A 0.18 kg radar must clip on and off the front of a small robot without tools and stay put in a 5 g knock; ten brackets a year. From the centre of the radar's back, its body is 78 mm wide and 66 mm high, and from 19 mm forward, where the radome begins, 80 mm wide and 68 mm high, with cooling fins standing 8 mm out behind over a width of 67 mm; on each side a 6 mm peg, 89.4 mm over both ends, sits 11 mm forward and 25 mm down, and on top a rib 20 mm wide, 9 to 12 mm forward, reaches 35 mm up, while a plug 34 mm wide hangs below the middle. The bracket mounts on a flat plastic tab 3 mm thick and 144 mm wide, with 3.4 mm holes 41.5 mm either side, 26 mm below and 31 mm above the radar's centre, reached from behind.

Snap arms, sockets and rails in one piece call for sintered PA12, built so that the top catch lies along the layers and bends without splitting.

Two rails 13 mm deep stand the radar off the tab. The back plate is 3 mm thick, which leaves the fins 2 mm. Each rail holds two M3 inserts with 2.5 mm of nylon beside them, for screws from behind.

The radar goes in foot first. Springy cheeks 2 mm thick let its pegs ride up a ramp into 6.4 mm sockets, and two ledges carry its weight; they start 28 mm from the middle and so clear the plug. The top then tilts back until a catch 25 mm wide drops 0.7 mm over the front of the rib.

The catch springs over about 22 mm. At 4 mm root thickness with its ribs, lifting it 0.7 mm strains the nylon by 3 x 4 x 0.7 / (2 x 22.3²) = 0.8%, which it takes repeatedly.

The part in FreeCAD (millimetres):

```python
"""Radar bracket."""

import FreeCAD as App
import Part
from FreeCAD import Vector

SIDES = (1, -1)
PLAY = 0.2  # room at each printed face
CATCH_GAP = 0.3  # room behind a barb
BARB = 0.7  # depth by which a catch holds
INSERT_D = 4
INSERT_LENGTH = 6
RADAR = (80, 29, 68)
RAIL_X, RAIL_DEEP, BRACKET_Z = (37, 46), 13, (-36, 41)
RADAR_PEG, RADAR_PEG_D, RADAR_RIB, CHEEK = (-11, -25), 6, (-12, -9, 35), 2
BRACKET_SCREWS = [(s * 41.5, z) for z in (-26, 31) for s in SIDES]


def block(x, y, z):
    """A box; a single number is a width about 0."""
    spans = [sorted(span) if isinstance(span, tuple) else (-span / 2, span / 2) for span in (x, y, z)]
    return Part.makeBox(*(span[1] - span[0] for span in spans), Vector(*(span[0] for span in spans)))


def profile(points, x, length, radius=0):
    """A (y, z) outline at x, extruded along x, with its corners rounded."""
    corners = [Vector(x, y, z) for y, z in points]
    solid = Part.Face(Part.makePolygon(corners + corners[:1])).extrude(Vector(length, 0, 0))
    if radius:
        solid = solid.makeFillet(radius, [e for e in solid.Edges if e.BoundBox.XLength > abs(length) / 2])
    return solid


def make_radar_bracket():
    (low, high), cheek, peg_z = BRACKET_Z, RAIL_X[1] - CHEEK, RADAR_PEG[1]
    rib_front, _, rib_top = RADAR_RIB
    plate = block(2 * RAIL_X[1], (RAIL_DEEP - 3, RAIL_DEEP), (low, RADAR[2] / 2))
    added, removed = [], []
    for s in SIDES:
        # Rail, and at its foot a springy cheek with a ramp and a socket for the radar's peg
        added.append(profile([(RAIL_DEEP, low), (0, low), (0, high), (RAIL_DEEP, high)],
                             s * RAIL_X[0], s * (RAIL_X[1] - RAIL_X[0]), 2.5))
        added.append(profile([(5, low), (-17, low), (-17, peg_z + 3.5), (-11, peg_z + 5), (-7, peg_z + 5),
                              (-2, peg_z + 8.5), (5, peg_z + 8.5)], s * cheek, s * CHEEK, 1.5))
        added.append(block((s * (RAIL_X[0] - 9), s * (RAIL_X[0] + 3)), (-14, RAIL_DEEP), (low, 1 - RADAR[2] / 2 - 0.1)))
        removed.append(Part.makeCylinder(RADAR_PEG_D / 2 + PLAY, 1, Vector(s * cheek, *RADAR_PEG), Vector(s, 0, 0)))
        half = RADAR_PEG_D / 2 + 0.5
        ramp = [Vector(s * x, y, peg_z - half) for x, y in ((cheek, -17), (cheek + 1, -17), (cheek, -15))]
        removed.append(Part.Face(Part.makePolygon(ramp + ramp[:1])).extrude(Vector(0, 0, 2 * half)))
    # Ribbed top catch
    added.append(block(25, (RAIL_DEEP - 3, RAIL_DEEP), (0, rib_top + 3)))
    added.append(profile([(RAIL_DEEP, rib_top + PLAY), (rib_front - CATCH_GAP, rib_top + PLAY),
                          (rib_front - CATCH_GAP, rib_top - BARB), (rib_front - 1.2, rib_top - BARB),
                          (rib_front - 5, rib_top + 1.2), (rib_front - 5, rib_top + 3), (RAIL_DEEP, rib_top + 3)],
                         -12.5, 25))
    for x in range(-11, 12, 5):
        added.append(profile([(RAIL_DEEP, rib_top + 2), (rib_front, rib_top + 2),
                              (RAIL_DEEP - 8, rib_top + 4.2), (RAIL_DEEP, rib_top + 4.2)], x, 2))
    for x, z in BRACKET_SCREWS:
        removed.append(Part.makeCylinder(INSERT_D / 2, INSERT_LENGTH + 1.5, Vector(x, RAIL_DEEP, z), Vector(0, -1, 0)))
    return plate.multiFuse(added).removeSplitter().cut(removed).removeSplitter()


result = make_radar_bracket()
Part.show(result)
```
